The last axis of a hollow robot wrist is driven by a gear on a steel sleeve of 79.98 mm, 600 a year, which must pass 100 N m steadily and 280 N m at peaks. Take the rear face of the sleeve's bearing as zero: its inner ring ends at 85.6 mm diameter and its outer ring, which turns differently, begins at 90.4 mm, while a 128 mm nut of another axis also ends at zero. An 18-tooth pinion of module 1.5 runs at 90 mm centres with its teeth from 2.5 to 17.5 mm, two other shafts and fixed parts pass those teeth outside circles of 157.5 and 159 mm, from 18 mm on ball bearings reach in to a 148 mm circle and from 18.5 mm on fixed parts to a 142 mm one, and a 98 mm lock nut presses from behind at 22 mm. The sleeve has four 5 mm keys a quarter turn apart, standing 2 mm proud; everything runs in grease.

Centres of 90 mm with an 18-tooth pinion call for 102 teeth. I place them from 3 to 17 mm, which clears the neighbouring nut by 3 mm, the ball bearings by 1 mm and the fixed parts by 1.5 mm. Their tips, at 156 mm across, pass the two other shafts with 0.75 mm to spare.

The hub runs from the bearing to the lock nut, 22 mm, so the nut clamps through solid steel. Its front end is only 89 mm across, to touch the inner ring and stay off the outer one. Its rear end matches the nut's 98 mm.

At the peak, 280 N m gives 3.7 kN at the teeth, about 390 MPa at their roots. Hardened 42CrMo4 suits that. With three of the four keys bearing, each takes 2.3 kN, or 78 MPa on its flank.

The keyways go right through, so they can be broached. The blank is turned from tube and hobbed. The 80 mm bore is ground after hardening, which restores its fit on the sleeve.

The part in CadQuery (millimetres):

```python
"""Ring gear 6. The bearing's rear face, the brief's zero, lies at z = 186, and z runs on toward the lock nut."""

import math
import cadquery as cq

LEAD_IN = 0.5
INNER_BEARING = (80, 96, 8)  # thin section, four-point contact
RING_MODULE = 1.5
RING_TEETH = 102
RING_WIDTH = 14
RING_FACE = 189
RING_BACKLASH = 0.1  # on average; it leaves 0.14 for the run-out of a hardened ring, at whose tightest place the pinion, whose mount can be shifted, is set to 0.03
INNER_SEATS = (50, 178)


def polar(radius, angle):
    return radius * math.cos(math.radians(angle)), radius * math.sin(math.radians(angle))


def half_gap(module, teeth, radius, backlash):
    """Half the angle of the gap between two teeth at a radius, in radians."""
    pitch = module * teeth / 2

    def involute(r):
        angle = math.acos(min(1, pitch * math.cos(math.radians(20)) / r))
        return math.tan(angle) - angle

    return (math.pi * module + backlash) / 4 / pitch + involute(radius) - involute(pitch)


INNER_PAIR_END = INNER_SEATS[1] + INNER_BEARING[2]
RING_KEY, HUB_LENGTH = (5, 20), 22  # four keys DIN 6885 A to a hub: 78 MPa at 280 N m if three of them bear
HUB = INNER_PAIR_END
HUB_END = HUB + HUB_LENGTH
RING_END = RING_FACE + RING_WIDTH

# front, rear: the radii of the hub's ends
bore, front, rear = INNER_BEARING[0] / 2, 89 / 2, 98 / 2
tip = RING_MODULE * (RING_TEETH + 2) / 2

blank = (
    cq.Workplane("XZ")
    .polyline([
        (bore + LEAD_IN, HUB),
        (front - 0.3, HUB),
        (front, HUB + 0.3),
        (front, RING_FACE),
        (tip - LEAD_IN, RING_FACE),
        (tip, RING_FACE + LEAD_IN),
        (tip, RING_END - LEAD_IN),
        (tip - LEAD_IN, RING_END),
        (rear, RING_END),
        (rear, HUB_END - 0.3),
        (rear - 0.3, HUB_END),
        (bore + LEAD_IN, HUB_END),
        (bore, HUB_END - LEAD_IN),
        (bore, HUB + LEAD_IN),
    ])
    .close()
    .revolve(360, (0, 0), (0, 1))
)

# Four keyways in a hub, a quarter turn apart.
key_top = bore + 2.3
keyway = cq.Workplane("XY", origin=(key_top / 2, 0, HUB)).box(
    key_top / 2, RING_KEY[0], HUB_LENGTH, centered=(False, True, False)
)
keyways = cq.Workplane("XY").polarArray(0, 0, 360, 4).eachpoint(lambda loc: keyway.val().moved(loc))

# Spur teeth about z, one of them on +x.
root, top = RING_MODULE * RING_TEETH / 2 - 1.25 * RING_MODULE, tip + 0.1


def point(r, way):
    return polar(r, way * math.degrees(half_gap(RING_MODULE, RING_TEETH, r, RING_BACKLASH)))


gap = (
    cq.Workplane("XY", origin=(0, 0, RING_FACE - 1))
    .moveTo(*point(root, -1))
    .threePointArc(point((root + top) / 2, -1), point(top, -1))
    .threePointArc((top + 0.5, 0), point(top, 1))
    .threePointArc(point((root + top) / 2, 1), point(root, 1))
    .close()
    .extrude(RING_WIDTH + 2)
)
gaps = (
    cq.Workplane("XY")
    .polarArray(0, 180 / RING_TEETH, 360, RING_TEETH)
    .eachpoint(lambda loc: gap.val().moved(loc))
)

result = blank.cut(keyways).cut(gaps)
```
